Our cabinet door is a flat 2 mm steel sheet, 594 x 554 mm. It closes on a 3 mm foam seal that has to be squeezed by 1 mm all the way round, but it is pulled shut by a single latch on one side and two hinges on the other. Left alone, the sheet bows and the seal leaks.

Design a stiffener for its back, one piece that serves along all four edges (1,200 a year). Taken from the door's centre, the seal's inner edge is at ±287 mm across and ±267 up. The latch's 22 mm bush is 242 mm to one side at mid-height. The hinge leaves start 252 mm to the other side, 170 mm above and below centre. Behind the door 40 mm is free. The cabinet gets wiped down and is coated after welding.

What the door lacks is depth, so each stiffener is an angle with one leg flat on the sheet and one standing off it. A 20 mm strip of the door has a second moment of area of 20 x 2³ / 12 = 13 mm⁴; the standing leg alone has 2 x 20³ / 12 = 1,333, a hundred times as much.

Both legs are 20 mm, from the same 2 mm steel as the door, so welding heat spreads evenly. The length of 470 mm suits both directions: four of them form a frame inside the seal without overlapping at the corners, and the upright ones pass between latch and hinges.

It is a plain strip, laser-cut and folded once to an inner radius of 2 mm. There are no holes, so it has no left or right hand.

CAD program (CadQuery, mm):

```python
"""Door stiffener."""

import math

import cadquery as cq

SHEET = 2
STIFFENER = 20
STIFFENER_LEN = 470
high = STIFFENER
wide = STIFFENER
t = SHEET
length = STIFFENER_LEN

# points halfway round the outer and inner bend
outer_mid = 2 * t - 2 * t * math.sqrt(0.5)
inner_mid = 2 * t - t * math.sqrt(0.5)

result = (
    cq.Workplane("XY")
    .moveTo(0, high)
    .lineTo(0, 2 * t)
    .threePointArc((outer_mid, outer_mid), (2 * t, 0))
    .lineTo(wide, 0)
    .lineTo(wide, t)
    .lineTo(2 * t, t)
    .threePointArc((inner_mid, inner_mid), (t, 2 * t))
    .lineTo(t, high)
    .close()
    .extrude(length / 2, both=True)
)
```
